Design the connection between an oil tank's end plate and its drain valve. Distances count outward from the plate's outer face.

- The plate is 6 mm steel with a 30.5 mm hole. The joint is welded and must hold oil at 35 kPa.
- The bought ball valve has a G1 female thread in a socket 18 mm deep. Its mouth stands at 35 mm, so that its 41 mm hexagon stays clear of the weld.
- The way through must be 25 mm wide for the oil plant.
- Tightening a plug in the valve puts about 50 N m on the connection.
- The tank is painted after welding and stands outdoors.
- One per transformer, 600 a year.

Welding to a steel plate asks for steel, so the nipple is turned from S235 bar. A 30 mm spigot, 6 mm long, centres it in the plate's hole, and a 35 mm body stands on the face for the weld.

The body ends at 30 mm and the G1 thread runs on to 50 mm. The thread's relief takes the first 4.6 mm, so full thread starts just before the valve's mouth at 35 mm. Fifteen millimetres engage, and 3 mm stay free at the bottom of the socket. This parallel thread doesn't seal by itself, and no shoulder stops the valve: anaerobic thread sealant makes it oil-tight and locks the valve with its mouth at 35 mm. The thread is therefore masked when the tank is painted, and the sealant cures before a plug is tightened or oil let in. The neck that stays bare between 30 mm and the valve's mouth is then painted by brush, as it would rust outdoors.

The 25 mm bore leaves 2.3 mm of wall in the relief, the weakest section. There 50 N m gives about 20 MPa of shear, so the full bore costs no strength that matters.

The part in FreeCAD (millimetres):

```python
"""Valve nipple."""

from math import copysign

import FreeCAD as App
import Part
from FreeCAD import Vector

PAN_T = 6
PIPE_THREAD, PIPE_PITCH, PIPE_BORE = 33.25, 2.309, 25  # G1 to ISO 228, DN25: the ports for an oil plant
NIPPLE_D = 35
NIPPLE_SPIGOT = 30
NIPPLE_L = 50
NIPPLE_THREAD_L = 20
EDGE = 0.5


def half_section(points):
    """The (r, z) section of a round piece."""
    corners = [Vector(r, 0, z) for r, z in points]
    return Part.Face(Part.makePolygon(corners + corners[:1]))


def male_thread(size, pitch, tip, shoulder, relief_w=None):
    """From the chamfered tip to the DIN 76 relief at the shoulder, which is two pitches wide unless given."""
    r, depth, way = size / 2, 0.8 * pitch, copysign(1, shoulder - tip)
    relief = shoulder - way * (relief_w or 2 * pitch)
    return [(r - depth, tip), (r, tip + way * depth), (r, relief), (r - depth, relief), (r - depth, shoulder)]


def round_piece(section):
    return half_section(section).revolve(Vector(0, 0, 0), Vector(0, 0, 1), 360)


bore, spigot, r, shoulder = PIPE_BORE / 2, NIPPLE_SPIGOT / 2, NIPPLE_D / 2, NIPPLE_L - NIPPLE_THREAD_L

result = round_piece([(bore, -PAN_T), (spigot - EDGE, -PAN_T), (spigot, -PAN_T + EDGE), (spigot, 0), (r, 0), (r, shoulder),
                      *male_thread(PIPE_THREAD, PIPE_PITCH, NIPPLE_L, shoulder)[::-1], (bore, NIPPLE_L)])
Part.show(result)
```
